On top of a bus unit, six address switches and some status lamps sit under an opening. Cover it so that dust and splashes stay out, the lamps can be seen, and a fitter can open it with one screwdriver. Nothing should stand above the housing except a screw head.

Take the centre of the housing's recess as datum, x across and y along. The recess is 33 x 48 and 1.2 deep, with corners of radius 2 and 3° of draft. From y −11.5 to its upper end it is 2.0 deep, to take a foam gasket round the opening. The gasket is 32.2 x 33.2 outside and 26 x 27 inside, centred at (0, 5.5). It is 1.3 thick when free and works at 0.8; allow 20 N for its push. There is one M3 thread, at (0, −16). A clear insert of 18.7 x 4.7, with 1.5 corners, comes up from below at (0, 3). The yearly number is 10,000.

Only one screw holds this cover, and it sits near one end, so the sheet must be stiff enough to press the foam at the other. The foam's 20 N acts 21.5 mm from the screw. On 1.2 mm steel, 28.8 wide beside the screw hole, that gives 430 / 6.9 = 62 MPa, well within mild sheet's strength. For the stiffness, put half the push, 10 N, on the gasket's far edge, 38 mm from the screw, and keep the same width: the edge rises by 10 x 38³ / (3 x 210,000 x 4.15) = 0.21 mm. The foam there is then about 1.0 thick instead of 0.8, still squeezed by 0.3, so the sheet is stiff enough. The lower end bears on the recess's floor, and the screw clamps it there.

At 1.2 thick the lid lies flush in its recess beside the screw, but not at the far edge: risen by 0.21, that stands about 0.2 mm above the housing, where only a screw head may. This need is missed as drawn. Both floors of the housing's recess must go 0.3 deeper, to 1.5 and 2.3; the foam's room stays 2.3 - 1.5 = 0.8, and the far edge then ends 0.3 - 0.21 = 0.09 below the housing's top. The lid itself stays as it is. It is blanked and pierced in one stroke from galvanised DX51D and then painted.

The outline, 32.2 x 47.2, leaves 0.4 all round for paint and for the recess's draft. The insert's hole is 19 x 5 with 1.5 corners, and the screw's is 3.4.

A flush lid is hard to lift, so the edge nearest the screw has a notch 11 wide and 1.7 deep for a fingernail.

CAD program (build123d, mm):

```python
"""Lid. Covers the address switches; the notch takes a fingernail."""

from math import radians, tan
from build123d import *

LID_SIZE = (33, 48)
LID_T = 1.2
LID_SCREW = (0, -16)
WINDOW_Y = 3
WINDOW = (19, 5)
Z = Vector(0, 0, 1)
ADD = Mode.ADD
CUT = Mode.SUBTRACT


def corners(points, r=0):
    """Corners (u, v, radius) of an outline."""
    if len(points) == 2:
        (a, b), (c, d) = points
        points = [(a, b), (c, b), (c, d), (a, d)]
    return [(*p, r)[:3] for p in points]


def centred(u, v, w, h):
    return [(u - w / 2, v - h / 2), (u + w / 2, v + h / 2)]


def inset(points, by):
    """A rectangle, or an anticlockwise outline, with its edges moved inward."""
    if len(points) == 2:
        (a, b), (c, d) = points
        return [(a + by, b + by), (c - by, d - by)]
    p = [Vector(q) for q in points]
    inward = [Z.cross(b - a).normalized() for a, b in zip(p, p[1:] + p[:1])]
    return [tuple(q + (m + n) * by / (1 + m.dot(n)))[:2] for q, m, n in zip(p, inward[-1:] + inward, inward)]


def prism(plane, points, depth, angle=0, r=0, mode=CUT):
    """An outline drawn out along the plane's normal, narrowing by the draft angle."""
    points = corners(points, r)
    with BuildSketch() as outline:
        Polygon(*[p[:2] for p in points], align=None)
        for u, v, radius in points:
            if radius:
                fillet(outline.vertices().sort_by_distance((u, v, 0))[0], radius)
    way = plane.z_dir * (1 if depth > 0 else -1)
    solid = Solid.extrude((plane * outline.sketch).face(), way * abs(depth))
    if angle:
        solid = solid.draft([f for f in solid.faces() if abs(f.normal_at().dot(way)) < 0.5], Plane(plane.origin, z_dir=way), angle)
    add(solid, mode=mode)


def turned(profile, at=(0, 0, 0), way=Z, mode=ADD):
    """A profile of (diameter, height) revolved about an axis."""
    face = Face(Wire.make_polygon([(d / 2, 0, h) for d, h in profile]))
    add(Plane(at, z_dir=way) * Solid.revolve(face, 360, Axis.Z), mode=mode)


def pin(at, way, d, length, angle=0, mode=CUT):
    """A round hole or boss, narrowing by the draft angle."""
    turned([(0, 0), (d, 0), (d - 2 * length * tan(radians(angle)), length), (0, length)], at, way, mode)


def flat(outline, thickness, windows=(), holes=(), r=1.5):
    """A flat piece on z = 0, with windows and holes (x, y, diameter)."""
    with BuildPart() as p:
        prism(Plane.XY, outline, thickness, r=r, mode=ADD)
        for window in windows:
            prism(Plane.XY, window, thickness, r=r)
        for x, y, d in holes:
            pin((x, y, 0), Z, d, thickness)
    return p.part


LID = centred(0, 0, *LID_SIZE)
LID_X, LID_Y = inset(LID, 0.4)[1]
LID_OUTLINE = [(s * x, y, r) for s in (1, -1) for x, y, r in [(5.5, 1.7 - LID_Y, 0.6), (5.5, -LID_Y, 0.6), (LID_X, -LID_Y, 1.8), (LID_X, LID_Y, 1.8)][::s]]
LID_HOLES = [centred(0, WINDOW_Y, *WINDOW)], [(*LID_SCREW, 3.4)]

result = flat(LID_OUTLINE, LID_T, *LID_HOLES)
```
